- Job: half of a robot arm's upper arm. Two are joined end to end and hold the shoulder and elbow axes 104 mm apart. Two M3 screws, 14 mm apart in the direction of the joint axis, clamp web to web.
- Datum: the joint axis, and the face of the servo's drive disc.
- Drive side: a 20 mm disc with four M3 threads on a 14 mm circle and a screw head 5.6 mm across in its middle.
- Free side: the servo's housing ends 50.5 mm behind the disc face. A ball bearing, 8 mm outside, stands from 51.5 to 55.5 mm; its last 0.9 mm is a 9.5 mm flange.
- The housing's farthest corner is 42 mm from the axis, and the joint turns 180°.
- Torque: 1.76 N m at stall, all of it through the disc.
- Two flat servo leads are to be tied along one side.
- Either side may have to take the disc or the bearing.
- Quantity: 2,000 a year.

The joint is driven on one side and only supported on the other, which calls for a fork. I bend it from 2 mm 5052 sheet, 25 mm wide and 52 mm inside. That clears the housing by 1.5 mm, and the free leg ends 0.6 mm short of the bearing's flange, so the bearing never pulls the legs together.

The pivot is 52 mm from the web's outer face, half the axis distance. The web's inner face is at 50 mm, 8 mm beyond the housing's sweep, which leaves room for fasteners.

At most 1.76 N m twists the web. Beside a screw hole 21.6 mm of its width remains: 1,760 / (21.6 x 2² / 3) = 61 MPa in shear, against about 90 MPa at yield.

Both legs have the disc's hole pattern round an 8 mm centre hole, reamed to H7 after bending, with a 0.3 mm lead-in outside. The bearing slips in, and the disc's screw head passes. Either of two 3.4 mm holes along each leg can take a cable tie. The seats are masked when the part is anodised.

The model, in build123d:

```python
"""U bracket. The origin is the middle of the web's outer face, and the legs stand up along z.

The joint axis runs along y at z = 52; the disc's face lies on the inner face of either leg, at y = 26 or -26.
"""

from build123d import *

SHEET = 2
BEND_R = 2
M3_CLEAR = 3.4
HORN_PCD = 14  # standard 25T disc horn: four M3 holes
CENTRE_HOLE = 8
BEARING_D = 8
LEAD_IN = 0.3
U_SPAN, U_WIDE, U_REACH = 56, 25, 52
U_SPARE_HOLES = (16, 34)  # from the pivot


def folded(near, far, near_high, far_high=0):
    """Section of a folded strip, across X: a floor from near to far, with a flange of that height at each end (0: none)."""
    outside = [(near, near_high), (near, 0), (far, 0)] + ([(far, far_high)] if far_high else [])
    inside = [(near + SHEET, near_high), (near + SHEET, SHEET)] + ([(far - SHEET, SHEET), (far - SHEET, far_high)] if far_high else [(far, SHEET)])
    bends = slice(1, 3 if far_high else 2)
    with BuildSketch() as section:
        Polygon(*outside, *inside[::-1], align=None)
        for corners, radius in ((outside[bends], BEND_R + SHEET), (inside[bends], BEND_R)):
            fillet([section.vertices().sort_by_distance(corner)[0] for corner in corners], radius)
    return Plane.YZ * section.sketch


def horn_pattern(centre=CENTRE_HOLE, start=0):
    """A centre hole and four screw holes on the horn's circle."""
    with BuildSketch() as holes:
        Circle(centre / 2)
        with PolarLocations(HORN_PCD / 2, 4, start):
            Circle(M3_CLEAR / 2)
    return holes.sketch


with BuildPart() as bracket:
    extrude(folded(-U_SPAN / 2, U_SPAN / 2, U_REACH, U_REACH), amount=U_WIDE / 2, both=True)
    legs = [Plane.XZ.offset(U_SPAN / 2), Plane.XZ.offset(SHEET - U_SPAN / 2)]
    with BuildSketch(*legs):
        with Locations((0, U_REACH)):
            Circle(U_WIDE / 2)
    extrude(amount=-SHEET)
    with BuildSketch(Plane.XZ):  # either leg takes the horn, or the bearing, which slips into its centre hole, reamed to 8 H7
        with Locations((0, U_REACH)):
            add(horn_pattern(BEARING_D))
        with Locations([(0, U_REACH - back) for back in U_SPARE_HOLES]):
            Circle(M3_CLEAR / 2)
    extrude(amount=U_SPAN, both=True, mode=Mode.SUBTRACT)
    mouths = bracket.edges().filter_by(GeomType.CIRCLE).filter_by(lambda e: abs(e.radius - BEARING_D / 2) < 0.01 and e.is_closed).sort_by(Axis.Y)
    chamfer([mouths[0], mouths[-1]], LEAD_IN)
    extrude(horn_pattern(), amount=SHEET, mode=Mode.SUBTRACT)

result = bracket.part
```
